The eyes of this toy dog should look like small displays: a grid of light points in a dark oval. One piece makes both, with a 5 mm lamp behind each.

From the neck joint, x rearward, z up: a mounting plate closes the piece from behind at x=−9. The head shell has two slanted oval openings for the eyes, centred at y=±14.55, z=29, about 17.5 × 12.1 mm at the back, their long axes tilted 36° from upright with the tops toward the middle. Between them the shell has two bosses at y=±4.6, z=31.6, facing rearward at x=−10.1. Each has a spigot 3.6 mm across and 0.9 mm high, and a screw through the plate runs into it. In front lies a clear visor, its inner face 0.6 mm under the head's skin. The visor has a 1.2 mm peg at y=±20.7, z=28.6 on each side.

No light may leak from the sides. The load is only the screws' clamping. 200,000 a year.

Black ABS blocks the light and moulds in one piece. Each eye is a hollow tube, 17 × 11.6 mm at the back, narrowing forward by 1.5° so that it leaves the mould and slides into its opening. Walls are 1 mm.

The front follows the face, just behind the visor. It is pierced with 1 mm holes at a pitch of 1.7 × 2 mm, with alternate columns shifted by half a pitch. The holes run straight back, so plain mould pins form them.

A bridge joins the eyes, 6 mm high and 1.1 mm thick. Its two holes, 3.9 mm across, fit over the spigots. Since the spigots are only 0.9 mm high, the plate clamps the bridge and not their tips.

A groove 1.5 mm across near each outer corner takes the visor's peg. It is open to the outside, since the peg's axis lies only about 0.2 mm within the oval's edge. On the lamp's side the wall is thickened round it, so that the light does not escape there.

The model, in CadQuery:

```python
"""Eye mask."""

from math import comb, cos, pi, radians, sin, tan
import cadquery as cq

DRAFT = 1.0
GAP = 0.1  # round a piece that is let into another
REACH = 40  # a cut or a rib that runs right through
DECK_X, DECK_LEAN = -20.5, 9.0  # the flat that the muzzle sits on


def deck(z):
    """The point (x, z) of the muzzle's flat at that height."""
    return DECK_X - z * tan(radians(DECK_LEAN)), z


HEAD_SEAM = (0, 0.9, 0, 48.4, 24.7, -0.23, 0.1)
FACE = (HEAD_SEAM,
        (-6.2, 1.1, -7.8, 47.4, 24.6, -0.23, 0.09),
        (-10.4, 0.6, -16.3, 44.8, 23.6, -0.23, 0.09),
        (-18.7, 3.8, -19.9, 36.5, 21.8, -0.22, 0.07),
        (*deck(4.8), *deck(27.2), 16.5, -0.18, 0.03))
SECTIONS = 12
TURNS = [radians(turn) for turn in range(0, 360, 15)]  # the points round a section
VISOR_SUNK = 0.65
VISOR_PEG_AT = (20.7, 28.6)
VISOR_PEG_D = 1.2
EYE_AT, EYE_LONG, EYE_WIDE, EYE_SLANT = (14.4, 29.0), 17.0, 11.6, 36
EYE_WALL, DOT_D, DOT_PITCH = 1.0, 1.0, (1.7, 2.0)
FRAME_X = -9.0
FRAME_SCREW = (4.6, 31.6)
SPIGOT_D = 3.6
BRIDGE_THICK, BRIDGE_HIGH = 1.1, 6.0  # joins the two eye masks
X, Y = cq.Vector(1, 0, 0), cq.Vector(0, 1, 0)
SIDES = (-1, 1)


def blend(rows, t):
    """The row at t, from 0 to 1, along a set of control rows."""
    n = len(rows) - 1
    return [sum(comb(n, k) * t**k * (1 - t) ** (n - k) * size for k, size in enumerate(column)) for column in zip(*rows)]


def skin_point(rows, t, turn):
    x0, z0, x1, z1, half, egg, full = blend(rows, t)
    swell = 1 + full * sin(2 * turn) ** 2
    along = (1 + swell * cos(turn)) / 2
    return cq.Vector(x0 + (x1 - x0) * along, half * sin(turn) * (1 + egg * cos(turn)) * swell, z0 + (z1 - z0) * along)


def skin_normal(rows, t, turn, step=1e-3):
    """The way that points out of the skin."""
    def across(t, turn):
        return (skin_point(rows, t + step, turn) - skin_point(rows, t, turn)).cross(skin_point(rows, t, turn + step) - skin_point(rows, t, turn - step))

    return across(t, turn).normalized() * (1 if across(0, pi / 2).y > 0 else -1)


def section(rows, t, inset):
    """The points of one section, so far under the skin."""
    return [skin_point(rows, t, turn) - skin_normal(rows, t, turn) * inset for turn in TURNS]


def flattened(points):
    """An end section, laid flat to close the loft."""
    middle = sum(points, cq.Vector()) * (1 / len(points))
    plane = cq.Plane(middle, normal=(points[0] - points[len(points) // 2]).cross(Y))
    return [p.projectToPlane(plane) for p in points]


def loop(points):
    """A smooth closed line through the points of a section, in two halves."""
    half = len(points) // 2
    ways = [((points[k + 1] - points[k - 1]) * 8 - (points[k + 2] - points[k - 2])) * (1 / 12) for k in (0, half)]
    return cq.Wire.assembleEdges([
        cq.Edge.makeSpline(run, tangents=ends, parameters=list(range(half + 1)), scale=False)
        for run, ends in ((points[:half + 1], ways), (points[half:] + points[:1], ways[::-1]))
    ])


def face(inset, start=-0.05):
    """The front of the head, so far under the skin, from just past the seam to the muzzle's flat."""
    rings = [section(FACE, start + (1 - start) * k / SECTIONS, inset) for k in range(SECTIONS + 1)]
    rings = [flattened(rings[0])] + rings[1:-1] + [flattened(rings[-1])]
    return cq.Workplane(obj=cq.Solid.makeLoft([loop(points) for points in rings]))


def pair(y, z):
    return [(side * y, z) for side in SIDES]


def pins(x, y, z, d, length):
    """A pair of round bosses, or their holes: d across at x, and widening forward by the draft."""
    pin = cq.Workplane(obj=cq.Solid.makeCone(
        d / 2, d / 2 + length * tan(radians(DRAFT)), length, pnt=cq.Vector(x, y, z), dir=X * -1))
    return pin.union(pin.mirror("XZ"))


def eye_tubes(by, back=FRAME_X, draft=1.5 * DRAFT):
    """Both eyes' outlines, grown by so much at the frame and tapering forward."""
    front = FRAME_X - REACH / 2
    more, less = [by + (x - FRAME_X) * tan(radians(draft)) for x in (back, front)]
    tube = (
        cq.Workplane("YZ", origin=(back, *EYE_AT))
        .ellipse(EYE_LONG / 2 + more, EYE_WIDE / 2 + more, rotation_angle=90 + EYE_SLANT)
        .workplane(offset=front - back)
        .ellipse(EYE_LONG / 2 + less, EYE_WIDE / 2 + less, rotation_angle=90 + EYE_SLANT)
        .loft()
    )
    return tube.union(tube.mirror("XZ"))


def eye_dots():
    """Where the lamps shine through, in y and z: a grid within each eye."""
    dots = []
    turn = radians(-90 - EYE_SLANT)
    margin = EYE_WALL + DOT_D / 2 + 2 * GAP
    for column in range(-4, 5):
        for row in range(-4, 5):
            y, z = column * DOT_PITCH[0], (row + column % 2 / 2) * DOT_PITCH[1]
            along = y * cos(turn) - z * sin(turn)
            across = y * sin(turn) + z * cos(turn)
            if (along / (EYE_LONG / 2 - margin)) ** 2 + (across / (EYE_WIDE / 2 - margin)) ** 2 < 1:
                dots += pair(EYE_AT[0] + y, EYE_AT[1] + z)
    return dots


def eye_room(depth):
    """The inside of both eye masks, up to that depth under the head's skin."""
    return (
        eye_tubes(-EYE_WALL, FRAME_X + 1)
        .intersect(face(depth))
        .cut(pins(FRAME_X + 1, *VISOR_PEG_AT, VISOR_PEG_D + 2 * EYE_WALL + 3 * GAP, 12))
    )


frame = cq.Workplane("YZ", origin=(FRAME_X, 0, 0))
bridge = frame.center(0, FRAME_SCREW[1]).rect(2 * EYE_AT[0] - 2, BRIDGE_HIGH).extrude(-BRIDGE_THICK)
screw_holes = (
    cq.Workplane("YZ", origin=(FRAME_X, 0, 0))
    .pushPoints(pair(*FRAME_SCREW))
    .circle((SPIGOT_D + 3 * GAP) / 2)
    .extrude(-BRIDGE_THICK)
)
dots = (
    cq.Workplane("YZ", origin=(FRAME_X, 0, 0))
    .pushPoints(eye_dots())
    .circle(DOT_D / 2)
    .extrude(-REACH / 2)
)

result = (
    eye_tubes(0)
    .intersect(face(VISOR_SUNK + GAP))
    .union(bridge)
    .cut(eye_room(VISOR_SUNK + GAP + EYE_WALL))
    .cut(screw_holes)
    .cut(pins(FRAME_X, *VISOR_PEG_AT, VISOR_PEG_D + 3 * GAP, 12))
    .cut(dots)
)
```
